One of these joins each end of a robot's upper arm tube to a joint housing. Datum: the housing's flat face, 146 to 148 across. It has a 52 bore, eight M8 threads on an 85 circle, and a 6 mm dowel at radius 38. The dowel marks 0°, and the threads start at 22.5°. A rubber cable grip lies in the bore, 4.5 below the face.

The aluminium tube's end is turned to 117 and is cut to suit you. Eight flutes, about 18 wide, run along it, with plain lands at 0°, 45° and so on. Its inside is clear to radius 50. Power and bus cables, a bundle of about 14, pass through the middle.

The worst bending moment is 1,530 Nm. A hose clip may be strapped round the tube end of the collar and needs 20 mm of plain cylinder. 400 a year, indoors.

The joint must take 1,530 Nm without play, so the tube is bonded into a deep socket and locked by four cross screws. The socket is 117.2 across, which leaves a 0.1 bond line, and 46 deep. The flutes leave about 62% of its area to the bond, which then sees about 1.53 x 10⁶ / (π x 58.5² x 46 x 0.62) = 5 MPa. The screw holes, for countersunk M6, lie at 45° and every 90°, on the tube's lands.

At the housing, eight M8 at 22 kN press the faces together with 176 kN. The ring, 148 outside and 52 inside, opens only at about 3.6 kNm. A 4 mm spigot centres it and stops 0.5 short of the cable grip. The heads sit on a 12 mm floor and reach radius 49, just inside the tube. A 44 bore passes the cables.

Every main surface is round, so it is turned from 6061. Outside it tapers from 148 to 130 and ends in 20 mm of cylinder for the clip.

The part in CadQuery (millimetres):

```python
"""Arm collar."""

import math
import cadquery as cq

FIT = 0.04
LEAD_IN = 0.5
PILOT_L = 4
SLIDE = 0.03

pilot_d = 52
out_pcd, out_m, out_n = 85, 8, 8
pin_d, pin_r = 6, 38

UPPER_END_D = 117
BOND_LINE = 0.1
r, rim, lip_r, lip, length, floor, tube_d, cross_m = 74, 8, 65, 38, 58, 12, UPPER_END_D, 6
CROSS_SCREW_IN = 10
CROSS_SCREWS = 4
CLEAR = {6: 6.6, 8: 9}

# A collar on z = 0, the housing's face, with a spigot; it is screwed to a housing.
socket = tube_d / 2 + BOND_LINE
pilot = (pilot_d - FIT) / 2
profile = [
    (r, 0), (r, rim), (lip_r, lip), (lip_r, length), (socket, length), (socket, floor),
    (pilot - 4, floor), (pilot - 4, -PILOT_L), (pilot, -PILOT_L), (pilot, 0),
]
piece = cq.Workplane("XZ").polyline(profile).close().revolve(360, (0, 0), (0, 1))
piece = piece.faces(">Z").edges().chamfer(LEAD_IN)
piece = piece.faces("<Z").edges(cq.selectors.RadiusNthSelector(1)).chamfer(LEAD_IN)

# Countersunk cross screws through the lip
for k in range(CROSS_SCREWS):
    a = math.radians((180 + 360 * k) / CROSS_SCREWS)
    x, y = math.cos(a), math.sin(a)
    side = cq.Plane(
        origin=(lip_r * x, lip_r * y, length - CROSS_SCREW_IN), xDir=(0, 0, 1), normal=(x, y, 0)
    )
    piece = (
        piece.copyWorkplane(cq.Workplane(side))
        .pushPoints([(0, 0)])
        .cskHole(CLEAR[cross_m], 2.24 * cross_m + 1, 90, depth=lip_r - tube_d / 2 + 1)
    )

# Bolt circle and dowel hole through the floor
floor_plane = cq.Workplane("XY", origin=(0, 0, floor))
piece = (
    piece.copyWorkplane(floor_plane)
    .polarArray(out_pcd / 2, 180 / out_n, 360, out_n)
    .hole(CLEAR[out_m])
)
piece = piece.copyWorkplane(floor_plane).pushPoints([(pin_r, 0)]).hole(pin_d + SLIDE)

result = piece
```
